Lower half of the housing at a drone's arm end. Datum: rotor axis, x outward, joint plane through the tube's axis.

The 30 mm arm tube comes from -x and ends at x -40. Both halves clamp it; the rotor above lifts with 96 N. A cross hole in the tube at x -58, underneath, must fix its heading. The upper half meets this one with the same outline and the same tube seat. It takes M3 screws at x -80 and -71, y ±20, from above, and at x 8, y ±27.5, from below, the latter through 5 x 4 mm hollow dowels. A 1.2 mm foam gasket lies between.

Inside goes a motor controller, 40 x 28 x 12 mm, glued down so that it sheds heat. A lamp 40 mm wide and 18 mm high looks out along +x; its flange, 43 x 22 x 1.5 mm, is held inside, with its back at x 20.9. On most arms a nozzle holder hangs below on two M3 screws at x 0, y ±18. Hosed daily; any water must get out. 12,000 a year.

The controller's heat and the tube's clamp both ask for metal: die-cast A380, painted. The joint is symmetrical about the tube, so one die can serve both halves, and only the drilling makes this one the bottom.

The shell is a drum of 34.5 mm radius with 1.7 mm walls and a 2.2 mm floor, cut flat at x 25 for the lamp. It flares out of a neck that grips the tube over 44 mm. The joint face stands back 0.4 mm, so the halves close on the tube and not on each other. At the far end the dowels sit 1.6 mm deep in each half and hold the gap at 0.8 mm, so the gasket is squeezed but not crushed.

The screws by the tube are tapped here, in ears 5.6 mm thick. An M3 screw at x -58 enters the tube's hole. The nozzle's threads are in bosses 4 mm thick. Three 3 mm holes drain the floor.

The model, in CadQuery:

```python
"""Pod bottom, drawn upside down: z points down from the tube's axis, so POD_ROOF is the inside of its floor."""

from math import cos, radians, sin, sqrt, tan
import cadquery as cq

DRAFT_SHUT_OFF = 3.5  # where the halves of a die close on each other
OUTER = 30
POD_R, POD_H, POD_WALL, POD_NECK, POD_TAIL, POD_FLARE, POD_FACE = 34.5, 18, 1.7, 17.5, -84, -46, 25
POD_STOP = -40
POD_EAR_SCREWS = [(x, y) for x in (-80, -71) for y in (20, -20)]
POD_END_SCREWS = [(8, 27.5), (8, -27.5)]
POD_EAR_T = 6
POD_SLIT = 0.4
POD_LOCK_X = -58
POD_DOWEL = (3.2, 5, 4)
NOZZLE_SCREW_Y = 18
POD_DRAINS, POD_DRAIN = [(-32, 0), (15, 20.5), (15, -20.5)], 3
LAMP = (45, 40, 18)
POD_ROOF, POD_FLAT, NOZZLE_BOSS = POD_H - 2.2, POD_H + 0.2, 4


def post(d, z0, z1, draft):
    """A round boss or pin, d across at z0, that narrows toward z1."""
    end = d / 2 - abs(z1 - z0) * tan(radians(draft))
    return (
        cq.Workplane("XZ")
        .polyline([(0, z0), (d / 2, z0), (end, z1), (0, z1)])
        .close()
        .revolve(360, (0, 0, 0), (0, 1, 0))
    )


def pad(sketch, z0, z1, draft):
    """A face raised from z0 to z1, narrowing as it goes."""
    part = cq.Workplane("XY", origin=(0, 0, z0)).placeSketch(sketch).extrude(abs(z1 - z0), taper=draft)
    return part if z1 > z0 else part.mirror("XY", (0, 0, z0))


def oblong(x, y, radius=0):
    sketch = cq.Sketch().polygon([(x[0], y[0]), (x[1], y[0]), (x[1], y[1]), (x[0], y[1]), (x[0], y[0])])
    return sketch.vertices().fillet(radius).reset() if radius else sketch


def rod(d, x0, x1):
    return cq.Workplane("YZ", origin=(x0, 0, 0)).circle(d / 2).extrude(x1 - x0)


def pod_plan(inset=0.0):
    """A drum, flattened for the lamp, that flares out of the tube's clamp."""
    r, flare = POD_R - inset, 35
    touch = (r * cos(radians(90 + flare)), r * sin(radians(90 + flare)))
    back, front = POD_FLARE + inset, POD_FACE - inset
    neck = touch[1] - (touch[0] - back) * tan(radians(flare))
    side = sqrt(r**2 - front**2)
    return (
        cq.Sketch()
        .segment((front, -side), (front, side))
        .arc((front, side), (0, r), touch)
        .segment(touch, (back, neck))
        .segment((back, neck), (back, -neck))
        .segment((back, -neck), (touch[0], -touch[1]))
        .arc((touch[0], -touch[1]), (0, -r), (front, -side))
        .assemble()
        .vertices("<X or >X")
        .fillet(4 - inset)
        .reset()
    )


# the neck that clamps the tube, with its ears
neck = (
    rod(2 * POD_NECK, POD_TAIL - 1, POD_FLARE + 12)
    .union(pad(oblong((POD_TAIL + 3, POD_FLARE + 12), (-8.5, 8.5)), 12, POD_FLAT, 5))
    .intersect(pad(oblong((POD_TAIL, 0), (-30, 30)), 0, 25, DRAFT_SHUT_OFF))
)
for s in (1, -1):
    neck = neck.union(pad(oblong((POD_TAIL, -68), sorted((s * (OUTER / 2 + 0.3), s * 21.5))), 0, POD_EAR_T, 1.5))
for x, y in POD_EAR_SCREWS:
    neck = neck.union(post(7.8, 0, POD_EAR_T, 1.5).translate((x, y, 0)))

# the drum, its face sloped for the die
face_plane = cq.Plane(origin=(POD_FACE, 0, POD_SLIT), xDir=(0, 1, 0), normal=(1, 0, tan(radians(DRAFT_SHUT_OFF))))
skin = (
    pad(pod_plan(), 0, POD_H, 1.5)
    .cut(cq.Workplane(face_plane).rect(100, 100).extrude(20))
    .faces(">Z")
    .edges()
    .fillet(1.5)
    .union(neck)
)

# the cavity, less the walls and bosses that stand in it
cavity = pad(pod_plan(POD_WALL), 0, POD_ROOF, 2.5).cut(
    pad(oblong((-60, POD_STOP + 2.8), (-30, 30)), POD_H, 0, 2.5)
)
for x, y in POD_END_SCREWS:
    cavity = cavity.cut(pad(oblong((x - 4.4, x + 4.4), sorted((y * 0.84, y * 1.4)), 3), POD_ROOF, 0, 2.5))
for y in (NOZZLE_SCREW_Y, -NOZZLE_SCREW_Y):
    cavity = cavity.cut(post(7, POD_ROOF, POD_H - NOZZLE_BOSS, 3).translate((0, y, 0)))
cavity = cavity.cut(pad(oblong((POD_FACE - 6.6, POD_FACE - 4.2), (-12, 12)), POD_ROOF, LAMP[2] / 2, 2.5))

# the tube's seat
bore = rod(OUTER, POD_TAIL - 2, POD_STOP + 1).intersect(
    pad(oblong((POD_TAIL - 5, POD_STOP + 0.5), (-30, 30)), 0, 20, 2)
)

lamp_slot = pad(
    oblong((POD_FACE - 3.5, POD_FACE + 3), (-LAMP[1] / 2 - 0.4, LAMP[1] / 2 + 0.4)), 0, LAMP[2] / 2 + 0.1, 2
)

pod = (
    skin.cut(cavity)
    .cut(bore)
    .cut(rod(OUTER - 4, POD_STOP - 2, POD_STOP + 4))
    .cut(lamp_slot)
    .cut(cq.Workplane("XY", origin=(0, 0, POD_SLIT)).rect(300, 300).extrude(-10))
)

# a hollow dowel round each end screw locates the halves, and keeps the gasket from being crushed
for x, y in POD_END_SCREWS:
    pod = pod.cut(post(POD_DOWEL[1] + 0.15, 0, POD_DOWEL[2] / 2, 1.5).translate((x, y, 0)))

# screw holes and drains
M3_HOLES = [*POD_EAR_SCREWS, (0, NOZZLE_SCREW_Y), (0, -NOZZLE_SCREW_Y), (POD_LOCK_X, 0)]
for points, d in ((M3_HOLES, 3), (POD_END_SCREWS, 3.2), (POD_DRAINS, POD_DRAIN)):
    pod = pod.cut(cq.Workplane("XY").pushPoints(points).circle(d / 2).extrude(POD_H + 2))

result = pod
```
